Design the spring that makes a 25 g toy frog jump. A small motor winds it by turning the hip 25 degrees, and then it is released.

Angles are about the hip axis, from level toward the tail and upward, seen from the left.

1. It sits round a plastic sleeve up to 4.9 mm across, in a gap 4.1 mm long.
2. One end bears on a peg 1.6 across, 6 from the axis, at 144 degrees with the legs stretched and 119 folded.
3. The other end bears on a fixed post 2.2 across, 11.6 from the axis, at 116 degrees.
4. It gives at least 3.3 mJ a kick, and no more than 12 N mm when wound.
5. A hand may wind it 5 degrees further.
6. It goes on from the side without tools, and must not rust.
7. 100,000 a year, about 30 kicks a minute.

A torsion coil fits round the sleeve and acts straight on the hip. I coil it from 0.55 mm stainless spring wire on a mean radius of 2.95 mm as seated, so its bore is 5.35. Winding by 25 degrees tightens that by less than 0.1, and it stays clear of the sleeve.

As seated it has 4.6 turns. At a pitch of 0.65 they take 3.5 mm of the 4.1, and the turns don't rub. Counting the legs as 0.27 turn, the rate is E d⁴/(64 D n) = 188,000 x 0.0915/(64 x 5.9 x 4.87) = 9.35 N mm a radian.

With 40 degrees of preload it gives 6.5 N mm stretched and 10.6 wound, so 8.55 x 0.436 = 3.7 mJ. Wound by hand it reaches 11.4 N mm, and the wire sees 32 x 11.4/(π x 0.55³) = 700 MPa, well within spring wire.

The preload comes from the free shape. Coiled to its seated shape the spring would have none, and a kick would give only 0.5 x 9.35 x 0.436² = 0.9 mJ of the 3.3. So the model is the free spring, 40 degrees more open: 4.49 turns on a mean radius of 3.02 mm, with the same legs. It goes on slack, and a finger then brings the long leg round to its post with 0.6 N.

Both legs are straight and run 1.4 mm past the points where they touch their pins, so they can't slip off.

The model, in CadQuery:

```python
"""Spring, free: its coil is 40 degrees more open than when seated with the legs stretched. The hip axis is z, which points to the frog's left; +x lies at COIL_START, 192 degrees in the brief's angles."""

import math
import cadquery as cq


def polar(centre, radius, angle):
    return (centre[0] + radius * math.cos(math.radians(angle)), centre[1] + radius * math.sin(math.radians(angle)))


def bearing(start, end):
    return math.degrees(math.atan2(end[1] - start[1], end[0] - start[0]))


def corner(a, b, opposite):
    """The angle between the sides a and b of a triangle."""
    return math.degrees(math.acos((a * a + b * b - opposite * opposite) / (2 * a * b)))


def pin_leg(coil_r, wire, reach, pin_d):
    """A spring's leg that bears on a pin so far from the coil's axis: its length to the pin, and the angle between the pin and the place where it leaves the coil."""
    offset = coil_r + (pin_d + wire) / 2
    return math.sqrt(reach**2 - offset**2), math.degrees(math.acos(offset / reach))


HIP = (23.8, 18.6)
MODULE = 0.4
PINION_TEETH = 8
WHEEL_TEETH = 32
CENTRES = MODULE * (PINION_TEETH + WHEEL_TEETH) / 2
STAGE_ANGLES = (-27, -32, 29, -30)  # from the motor to the first shaft, and on from shaft to shaft
SHAFTS = [(-6.6, 25)]
for stage_angle in STAGE_ANGLES[1:]:
    SHAFTS.append(polar(SHAFTS[-1], CENTRES, stage_angle))
CAM_BASE_R = 1.8
LEVER_L = 8.2
NOSE_R = 0.6
NOSE_GAP = 0.35
SPRING_PEG_AT = (6, -10)
SPRING_PEG_D = 1.6
HIP_TO_CAM = math.dist(HIP, SHAFTS[-1])
LEVER_LIFT = corner(HIP_TO_CAM, LEVER_L, CAM_BASE_R + NOSE_GAP + NOSE_R)
LEVER_ANGLE = bearing(HIP, SHAFTS[-1]) - LEVER_LIFT
SPRING_WIRE, SPRING_R, SPRING_PITCH, SPRING_TURNS = 0.55, 2.95, 0.65, 5
SPRING_OVERHANG = 1.4
ANCHOR_AT, ANCHOR_D = (11.6, 116), 2.2  # radius and angle from the hip
SHORT_REACH, SHORT_LEG_LAG = pin_leg(SPRING_R, SPRING_WIRE, SPRING_PEG_AT[0], SPRING_PEG_D)
LONG_REACH, LONG_LEG_LAG = pin_leg(SPRING_R, SPRING_WIRE, ANCHOR_AT[0], ANCHOR_D)
SHORT_LEG, LONG_LEG = SHORT_REACH + SPRING_OVERHANG, LONG_REACH + SPRING_OVERHANG
COIL_START = LEVER_ANGLE + SPRING_PEG_AT[1] + SHORT_LEG_LAG
COIL_ANGLE = 360 * SPRING_TURNS + ANCHOR_AT[1] - LONG_LEG_LAG - COIL_START  # as seated
SPRING_PRELOAD = 40  # degrees by which the free coil is more open
FREE_ANGLE = COIL_ANGLE - SPRING_PRELOAD
FREE_GROWTH = COIL_ANGLE / FREE_ANGLE  # the same wire and height in fewer turns: radius and pitch grow alike


def spring_path():
    """From the tip of the short leg to that of the long one; the coil starts on +x."""
    heading = cq.Vector(*polar((0, 0), 1, FREE_ANGLE + 90), 0)
    coil = cq.Wire.makeHelix(
        SPRING_PITCH * FREE_GROWTH, SPRING_PITCH * COIL_ANGLE / 360, SPRING_R * FREE_GROWTH
    ).Edges()[0]
    start, end = coil.startPoint(), coil.endPoint()
    short_leg = cq.Edge.makeSpline(
        [start + cq.Vector(0, -SHORT_LEG, 0), start], tangents=[cq.Vector(0, 1, 0), coil.tangentAt(0)]
    )
    long_leg = cq.Edge.makeSpline([end, end + heading * LONG_LEG], tangents=[coil.tangentAt(1), heading])
    return cq.Wire.assembleEdges([short_leg, coil, long_leg]).clean()


path = spring_path()
result = (
    cq.Workplane(cq.Plane(origin=path.startPoint(), normal=path.tangentAt(0)))
    .circle(SPRING_WIRE / 2)
    .sweep(path)
)
```
